- Carries a 12 mm cross shaft in a robot wrist. A bevel gear sits on its inner end and a belt pulley on its outer end, so that gear, shaft and bearings go in as one unit.
- Datum: the point where the gear axes cross, z outward along the shaft.
- Aluminium housing: bore 56 mm from z = 33 to 60, then a recess 76 mm across up to the cover joint at z = 66. Four M4 threads on a 66 mm circle in the recess floor.
- The gear's back is at z = 33, with a 4 mm spacer behind it. Another spacer starts at z = 66, and the belt's middle is at z = 79.5.
- Bearings: two sealed 6001, 12 × 28 × 8. Shaft seal: 12 × 22 × 7. O-ring: 52 × 2.
- Fluid grease inside, a dry belt outside; warms by 40 K.
- Peak torque 6 N m.
- 1,200 a year.

Between the spacers there are 29 mm, from z = 37 to 66. I put a bearing at each end, 21 mm between their middles, as the belt pulls 17.5 mm outside the outer one and loads it with 1.8 times its pull. The seal fits between them, just behind the inner bearing, and keeps grease from the belt.

The body is C45, turned, drilled and ground. Its bearing seats are 0.01 mm tight. In aluminium, 40 K of warming would open a 28 mm seat by 0.012 mm against the ring and lose that grip; steel grows with the bearing.

The spigot is 55.96 mm across and slides into the 56 mm bore. An O-ring groove 4 mm under the flange seals it. The flange, 75 mm across and 6 mm thick, fills the recess and ends flush with the cover joint. Its four 4.5 mm holes lie outside the spigot, so the screws stay outside the O-ring.

The model, in build123d:

```python
"""Short cartridge."""

import math
from collections import namedtuple
from build123d import *

X = Vector(1, 0, 0)
Z = Vector(0, 0, 1)
ORIGIN = Vector(0, 0, 0)
LEAD_IN = 0.8
PLAY = 0.04
PRESS, SNUG = 0.02, 0.01  # oversize of a pressed part, and of a ground shaft (k5)
PITCH = {3: 0.5, 4: 0.7, 5: 0.8, 6: 1, 8: 1.25, 10: 1.5, 12: 1.75, 16: 2}
CLEAR = {3: 3.4, 4: 4.5, 5: 5.5, 6: 6.6, 8: 9, 10: 11, 12: 13.5, 16: 17.5}
THIN_GROOVE = (1.6, 2.7)
NOTCH = 2
WRIST_SEALS = {"Cross shaft seal": (12, 22, 7), "Tube stub seal": (20, 30, 5), "Inner stub seal": (12, 19, 5)}  # good for 0.5 bar; 40 K of warming give 0.14, so the gear rooms have no vent
BEVEL_BACK = 33
SPACER, CARTRIDGE_D, CARTRIDGE_FLANGE, CARTRIDGE_PCD = 4, 56, (75, 6), 66
BEARINGS = {"6001": (12, 28, 8), "6004": (20, 42, 12), "6801": (12, 21, 5), "6903": (17, 30, 7), "6904": (20, 37, 9), "6905": (25, 42, 9), "6907": (35, 55, 10), "6006": (30, 55, 13), "6815": (75, 95, 10)}
TIGHT_SEAT = {size: od - SNUG for size, (_, od, _) in BEARINGS.items()}  # M7
SIDE = {"A6": 66, "A5": 88}  # joint faces of the near and the far cover
SWIVEL_HALF = 48


def facing(at, up, x_dir=None):
    """The plane through a point that looks along up."""
    return Plane(origin=at, z_dir=up, x_dir=x_dir or (X if abs(up.X) < 1e-6 else Z.cross(up) * math.copysign(1, up.X)))


def heading(angle):
    return Vector(math.cos(math.radians(angle)), math.sin(math.radians(angle)), 0)


def around(at, up, pcd, angles):
    return [facing(at, up).from_local_coords(heading(a) * pcd / 2) for a in angles]


def evenly(count, half_step=True):
    return [(k + half_step / 2) * 360 / count for k in range(count)]


def outline(points, plane=Plane.XY):
    """A polygon; a third number rounds that corner."""
    with BuildSketch() as sketch:
        with BuildLine():
            Polyline(*[p[:2] for p in points], close=True)
        make_face()
        for p in (p for p in points if len(p) > 2):
            fillet(sketch.vertices().sort_by_distance((*p[:2], 0))[0], p[2])
    return plane * sketch.face()


def turned(profile, at=ORIGIN, up=Z, mode=Mode.ADD):
    """Revolves a profile of (radius, height) about up."""
    plane = facing(at, up)
    revolve(outline(profile, Plane(origin=at, x_dir=plane.x_dir, z_dir=-plane.y_dir)), Axis(at, up), mode=mode)


def sleeve(bore, od, low, high, edge=0.0):
    """Profile of a plain ring or pin, with broken edges."""
    a, b = bore / 2, od / 2
    outer = [(b - edge, low), (b, low + edge), (b, high - edge), (b - edge, high)] if edge else [(b, low), (b, high)]
    return outer + ([(a + edge, high), (a, high - edge), (a, low + edge), (a + edge, low)] if edge and bore else [(a, high), (a, low)])


def rods(points, up, d, length, mode=Mode.SUBTRACT):
    """Cylinders from the points down against up."""
    add([Solid.make_cylinder(d / 2, length, facing(p - up * length, up)) for p in points], mode=mode)


Seat = namedtuple("Seat", "name at up d height cored fit true", defaults=(0, False, False))  # a round face or bore: its floor lies at `at`; a fit has a lead-in; a true floor sets an axis, and is flat to 0.02
Mouth = namedtuple("Mouth", "name at up d height", defaults=(0,))  # a lead-in at the other end of a bore
Groove = namedtuple("Groove", "name d floor low high")  # turned about z, from a shaft or bore of d to the diameter of its floor
Holes = namedtuple("Holes", "name kind points up d depth pitch", defaults=(0,))  # drill, ream or tap from the points down; a spot face clears depth above them
Flat = namedtuple("Flat", "name at up points height corner", defaults=(0,))  # a polygon in the plane that faces up, cleared height above it
Rim = namedtuple("Rim", "name at up d height width")  # an outside diameter that stands on `at`, cleared width round it
Notch = namedtuple("Notch", "name at up along length")  # a V groove of 90 degrees


def machine(features):
    for f in features:
        if isinstance(f, Seat):
            r, h = f.d / 2, f.height
            mouth = [(r, h - LEAD_IN), (r + LEAD_IN, h)] if f.fit else [(r, h)]
            turned([(0, 0), (r, 0), *mouth, (0, h)], f.at, f.up, Mode.SUBTRACT)
        elif isinstance(f, Mouth):
            turned([(0, -LEAD_IN), (f.d / 2, -LEAD_IN), (f.d / 2 + LEAD_IN, 0), (0, 0)], f.at, f.up, Mode.SUBTRACT)
        elif isinstance(f, Groove):
            turned(sleeve(*sorted((f.floor, f.d + math.copysign(1, f.d - f.floor))), f.low, f.high), mode=Mode.SUBTRACT)
        elif isinstance(f, Rim):
            turned(sleeve(f.d, f.d + 2 * f.width, 0, f.height), f.at, f.up, Mode.SUBTRACT)
        elif isinstance(f, Flat):
            extrude(outline([(*p, f.corner) if f.corner else p for p in f.points], facing(f.at, f.up)), f.height, f.up, mode=Mode.SUBTRACT)
        elif isinstance(f, Notch):
            with BuildSketch(mode=Mode.PRIVATE) as mouth:
                SlotOverall(f.length + 2 * NOTCH + 1, 2 * NOTCH + 1)
            extrude(facing(f.at + f.up / 2, f.up, f.along) * mouth.face(), NOTCH + 0.48, -f.up, taper=45, mode=Mode.SUBTRACT)
        elif f.kind == "spot":
            rods(f.points, -f.up, f.d, f.depth)
        else:
            rods(f.points, f.up, f.d, f.depth)
            if f.kind == "tap":
                pitch = f.pitch or PITCH[f.d]
                rods(f.points, f.up, f.d - pitch, f.depth + 2 * pitch)
            for p in f.points if f.kind == "ream" and f.d > 20 else ():  # the point of a large drill
                turned([(0, 0), (f.d / 2 - 0.05, 0), (f.d / 2 - 0.05, 0.6), (0, 0.6 + 0.3 * f.d)], p - f.up * f.depth, -f.up, Mode.SUBTRACT)


def ring_groove(middle):
    """For the O-ring on a cartridge's spigot."""
    return Groove("O-ring groove", CARTRIDGE_D, CARTRIDGE_D - 2 * THIN_GROOVE[0], middle - THIN_GROOVE[1] / 2, middle + THIN_GROOVE[1] / 2)


CARTRIDGE_START = BEVEL_BACK + SPACER
CARTRIDGES = {"A6": (SIDE["A6"], CARTRIDGE_FLANGE[1]), "A5": (SIDE["A5"], CARTRIDGE_FLANGE[1]), "trunnion": (SIDE["A6"], SIDE["A6"] - SWIVEL_HALF + 3)}  # outer end, length of the flange
CROSS_SEAL_FLOOR, CARTRIDGE_RING = CARTRIDGE_START + BEARINGS["6001"][2] + 1 + WRIST_SEALS["Cross shaft seal"][2], 4  # the seal sits behind the inner bearing, and the O-ring so far under the flange


def cartridge_profile(end, flange):
    od, width, start, r, rim = TIGHT_SEAT["6001"], BEARINGS["6001"][2], CARTRIDGE_START, (CARTRIDGE_D - PLAY) / 2, (CARTRIDGE_FLANGE[0] + PRESS) / 2
    outside, seal = [(r - LEAD_IN, start), (r, start + LEAD_IN), (r, end - flange), (rim, end - flange), (rim, end - 0.5), (rim - 0.5, end)], WRIST_SEALS["Cross shaft seal"][1] / 2
    outer = [(od / 2 + 0.5, end), (od / 2, end - 0.5), (od / 2, end - width), (od / 2 - 2, end - width), (od / 2 - 2, end - width - 1), (seal - 2, end - width - 1)]
    inner = [(seal - 2, CROSS_SEAL_FLOOR), (seal, CROSS_SEAL_FLOOR), (seal, start + width + LEAD_IN), (seal + LEAD_IN, start + width), (od / 2, start + width), (od / 2, start + 0.5), (od / 2 + 0.5, start)]
    return outside + outer + inner


def cartridge_groove(end, flange):
    return ring_groove(end - flange - CARTRIDGE_RING)


def cartridge_cuts(end, flange):
    return [Holes("screw holes", "drill", around(Z * end, Z, CARTRIDGE_PCD, evenly(4)), Z, CLEAR[4], flange + 1)]


name = "A6"

with BuildPart() as part:
    turned(cartridge_profile(*CARTRIDGES[name]))
    machine([cartridge_groove(*CARTRIDGES[name]), *cartridge_cuts(*CARTRIDGES[name])])

result = part.part
```
